- One side of a cargo drone's landing gear: it holds the frame's underside 672 mm above the ground at two points, 825 mm apart along the aircraft.
- At each point a socket with a 28.2 mm bore points down and 10° outward. Measured along that slope from the frame, the bore runs from 6 to 50 mm, with an M5 cross bolt at 30 mm, parallel to the aircraft's length.
- A crossbar from the other side joins at 222 mm down the slope, with a 4 mm rivet from front and rear.
- Two rubber feet, 28 mm bore, 36 mm outside and 66 long, sit 288 mm either side of the middle.
- Landing at 3 g: 470 N up at each of the two points.
- Rough, wet ground. 400 a year.

Two legs and a ground rail could be three tubes with fittings, but the joints would sit where stones hit. One 28 mm tube bent twice has none.

The bends have a 90 mm radius, a little over three diameters, and are made over a mandrel so that the thin wall doesn't fold. They leave 645 mm of straight rail, just enough for the feet, which span 642. The 6061 is bent as T4 and then aged to T6, as the hard tube could crack. It is anodised against the wet.

The wall is 1.2 mm. At the socket's mouth 470 N acts at 614 x sin 10° = 107 mm, which gives 50 N m and 77 MPa in sideways bending, counting no help from the crossbar. The feet sit 125 mm inside the legs, so on flat ground the rail sees at most 59 N m, or 90 MPa. All cross holes run fore and aft. They therefore lie on the neutral line when the splayed leg bends outward.

The model, in CadQuery:

```python
"""Leg hoop. Two legs and their skid, in the plane x = 0; z = 0 is the frame's underside."""

import math
import cadquery as cq

FRAME_Z = 702  # axes of beams and arms above the floor
CLEAR = {3: 3.4, 4: 4.5, 5: 5.5, 6: 6.6}
RIVET_HOLE = 4.1
BEAM_H = 60
CROSS_Y = 412.5
LEG_D, LEG_WALL, LEG_SPLAY, LEG_BEND = 28, 1.2, 10, 90
LEG_SEAT = 6
LEG_BOLT = 30
FOOT_D = 36
BAR_Z = 453
FRAME_FOOT = FRAME_Z - BEAM_H / 2
LEG_DOWN = cq.Vector(math.sin(math.radians(LEG_SPLAY)), 0, -math.cos(math.radians(LEG_SPLAY)))  # of the right legs
LEG_L = (FRAME_FOOT - FOOT_D / 2) / -LEG_DOWN.z  # frame to skid, along the leg
TEE_AT = (FRAME_FOOT - BAR_Z) / -LEG_DOWN.z

path = (
    cq.Workplane("YZ")
    .moveTo(-CROSS_Y, -LEG_SEAT)
    .lineTo(-CROSS_Y, -LEG_L + LEG_BEND)
    .tangentArcPoint((LEG_BEND, -LEG_BEND))
    .lineTo(CROSS_Y - LEG_BEND, -LEG_L)
    .tangentArcPoint((LEG_BEND, LEG_BEND))
    .lineTo(CROSS_Y, -LEG_SEAT)
    .wire()
)
hoop = (
    cq.Workplane("XY", origin=(0, -CROSS_Y, -LEG_SEAT))
    .circle(LEG_D / 2)
    .circle(LEG_D / 2 - LEG_WALL)
    .sweep(path)
)
for down, diameter in ((LEG_BOLT, CLEAR[5]), (TEE_AT, RIVET_HOLE)):
    hoop = hoop.cut(
        cq.Workplane("XZ")
        .center(0, -down)
        .circle(diameter / 2)
        .extrude(CROSS_Y + LEG_D, both=True)
    )

result = hoop
```
